- Carries both main wheels of a 1.2 kg model aircraft and softens its landings.
- Datum: on the centreline below the axle; x forward, y sideways, z up from the ground.
- Wheels: centres at y ±72, z 20. Hubs are 6 mm wide with 3.3 mm plain bores for 3 mm axles. Outside each hub a push-on cap grips 2.6 mm of axle, starting at y 75.2. Inside each hub a glued brass ring with a 3.05 mm bore sits between y 67.4 and 68.8 and keeps the hub off the wire's bend.
- Body: an upright slot opens downward on the centreline at x 12.9. At z 90 it is 3.1 mm wide and 21 mm long crosswise, and both sizes grow by 0.26 mm down to its mouth at z 75. Its roof is at z 91.5.
- Keeper: a plastic prop, held to the body by one screw, enters the slot's middle from below. Its tip is 2 mm wide and ends at z 88.5.
- Out to y 25, each side passes below a roof at z 71.6, between x −3 and 22.
- Landing: 23 N up at each wheel.
- The gear must come off in one piece for repair.
- Damp paths, dust; 10,000 a year.

One length of 3 mm wire can be axle, leg, spring and mounting at once, so the gear itself has nothing welded or screwed between the wheels.

The middle is bent up into a tongue, 18 mm wide between centres, that fills the body's slot. Landing loads push it against the slot's roof, and the slot's ends resist rocking. The keeper under its middle stops it from dropping out, and the keeper's one screw frees the whole gear. From the tongue's foot each leg runs outward, curves down on a 50 mm radius and turns into a level axle.

The largest bending is where the tongue enters the slot. The wheel is 64 mm away in plan: 23 × 64 = 1,470 N·mm, over 2.65 mm³, gives about 560 MPa. Spring-hard 301 returns from that, while soft stainless would stay bent. It also needs no plating against damp.

A CNC wire bender makes it. The tongue's four corners have a 6 mm radius, twice the wire's thickness. The cut ends are deburred, so that rings, hubs and caps slide on.

The two corners beside each wheel are tighter, with a 4.5 mm radius. They lie in different planes, and a bender needs about a wire's thickness of straight wire between them: 4.5 mm leaves 2.7 mm, where 6 mm would leave only 0.06 mm. At 6 mm the axle's bend would also run 0.9 mm under the ring; at 4.5 mm it ends at y 66.5, 0.9 mm short of the ring. The inside of these corners still has a 3 mm radius, the wire's own thickness, which spring wire stands.

The part in CadQuery (millimetres):

```python
"""Gear wire. The axle lies at x = 82 here, so x is 82 more than in the brief; y and z are the same."""

import math
import cadquery as cq

WHEEL_X = 82
WHEEL_D = 40
GEAR_WIRE, GEAR_TOP, GEAR_HALF, GEAR_BEND = 3, 90, 9, 6
AXLE_BEND = 4.5  # the two corners beside each wheel, with straight wire between them and under the ring
AXLE_Y = (61.2, 77.8)
LEG_ROOT, LEG_FOOT, LEG_ARC = (92, 21, 68.3), (76, 62, 32), 50


def rounded_path(points, radii):
    """Straight lines through the points, with an arc of its radius at each corner."""
    edges, start = [], points[0]
    for before, point, after, radius in zip(points, points[1:], points[2:], radii):
        back, on = (before - point).normalized(), (after - point).normalized()
        reach = radius / math.tan(back.getAngle(on) / 2)
        bend_start, bend_end = point + back * reach, point + on * reach
        edges.append(cq.Edge.makeLine(start, bend_start))
        edges.append(cq.Edge.makeTangentArc(bend_start, back * -1, bend_end))
        start = bend_end
    edges.append(cq.Edge.makeLine(start, points[-1]))
    return cq.Wire.assembleEdges(edges)


def spot(place, x=0, y=0, z=0):
    return cq.Vector(*(place * cq.Location(cq.Vector(x, y, z))).toTuple()[0])


def bent_wire(points, radii, d):
    path = rounded_path(points, radii)
    return cq.Workplane(cq.Plane(origin=points[0], normal=points[1] - points[0])).circle(d / 2).sweep(path)


LEG_CHORD = cq.Vector(*LEG_FOOT) - cq.Vector(*LEG_ROOT)
LEG_LENGTH = math.hypot(LEG_CHORD.y, LEG_CHORD.z)
LEG = cq.Location(cq.Vector(*LEG_ROOT), cq.Vector(1, 0, 0), math.degrees(math.atan2(LEG_CHORD.z, LEG_CHORD.y)))
LEG_SAG = math.sqrt(LEG_ARC**2 - (LEG_CHORD.Length / 2) ** 2)  # from the chord down to the centre of the wire's arc
LEG_KNEE = spot(LEG, LEG_CHORD.x / 2, LEG_LENGTH / 2, LEG_ARC**2 / LEG_SAG - LEG_SAG)
GEAR_HEEL = LEG_KNEE + (cq.Vector(*LEG_ROOT) - LEG_KNEE) * ((LEG_KNEE.y - GEAR_HALF) / (LEG_KNEE.y - LEG_ROOT[1]))


def gear_wire_path():
    foot = cq.Vector(*LEG_FOOT)
    left = [
        cq.Vector(WHEEL_X, AXLE_Y[1], WHEEL_D / 2),
        cq.Vector(WHEEL_X, AXLE_Y[0], WHEEL_D / 2),
        foot + (foot - LEG_KNEE).normalized() * 4.5,
        LEG_KNEE,
        GEAR_HEEL,
        cq.Vector(GEAR_HEEL.x, GEAR_HALF, GEAR_TOP),
    ]
    radii = [AXLE_BEND, AXLE_BEND, LEG_ARC, GEAR_BEND, GEAR_BEND]
    return [*left, *[cq.Vector(p.x, -p.y, p.z) for p in left[::-1]]], [*radii, *radii[::-1]]


result = bent_wire(*gear_wire_path(), GEAR_WIRE)
```
